The slow-bump needle of a car damper ends in a 3.95 mm stem, and this part lets fingers turn it through one turn in six felt steps. The flat top of a larger knob below is the datum: the stem ends 9 mm above it at mid setting and moves 0.25 mm up or down over the turn, while a 3 mm ball, sprung upward out of that face at 9.5 mm radius, supplies the click. Keep within 40 mm across so that the larger knob, 46 mm wide, can still be gripped; expect salt spray and gloves, and plan for 1,500 a year.

I leave 0.5 mm under the knob, twice what the stem's downward travel uses, and make it 8.5 mm tall so that it ends level with the stem.

It is milled from 6061-T6 and anodised purple. The 28 mm outline has six hollows, 2.7 mm deep and rounded where they meet the rim, so a gloved finger can push on a lobe. It stands 9 mm inside the larger knob's rim.

Six dimples underneath, 2 mm wide with a 120° cone, lie on the ball's 9.5 mm radius. Each sits under a lobe, where the metal is widest. A 4 mm bore runs right through for the stem, and an M3 set screw, also through a lobe, locks the knob at the angle where the clicks agree with the needle.

The model, in FreeCAD:

```python
"""Low-speed knob. Z runs up from its underside, which is 0.5 mm above the larger knob's flat top at mid setting."""

from math import cos, radians, sin, tan

import FreeCAD as App
import Part
from FreeCAD import Vector

STEM_D = 4
LOW_DIMPLES = 6
DIMPLE_D = 2
DIMPLE_CONE = 120
CLICK_R = 9.5
KNOB_D = 28
KNOB_L = 8.5
LOBES = 6
HOLLOW_R = 4
HOLLOW_DEPTH = 2.7
KNOB_SCREW = 3
KNOB_SCREW_Z = 3.5
KNOB_SCREW_ANGLE = 240


def polar_array(shape, count, start=0):
    return [
        shape.rotated(Vector(0, 0, 0), Vector(0, 0, 1), start + i * 360 / count)
        for i in range(count)
    ]


def cross_hole(d, z, angle=0):
    way = Vector(cos(radians(angle)), sin(radians(angle)), 0)
    return Part.makeCylinder(d / 2, 50, Vector(0, 0, z), way)


def dimples(radius, count, d=DIMPLE_D):
    cone = Part.makeCone(
        d / 2, 0, d / 2 / tan(radians(DIMPLE_CONE / 2)), Vector(radius, 0, 0)
    )
    return polar_array(cone, count)


def lobed_knob(length):
    # The seam of the round blank lies in a hollow, so the cut removes it
    knob = Part.makeCylinder(KNOB_D / 2, length).rotated(
        Vector(0, 0, 0), Vector(0, 0, 1), 180 / LOBES
    )
    hollow = Part.makeCylinder(
        HOLLOW_R, length, Vector(KNOB_D / 2 - HOLLOW_DEPTH + HOLLOW_R, 0, 0)
    )
    knob = knob.cut(polar_array(hollow, LOBES, 180 / LOBES))
    upright = [e for e in knob.Edges if isinstance(e.Curve, Part.Line)]
    knob = knob.makeFillet(2.5, upright)
    knob = knob.cut(Part.makeCylinder(STEM_D / 2, length))
    return knob.cut(cross_hole(KNOB_SCREW, KNOB_SCREW_Z, KNOB_SCREW_ANGLE))


result = lobed_knob(KNOB_L).cut(dimples(CLICK_R, LOW_DIMPLES))
Part.show(result)
```
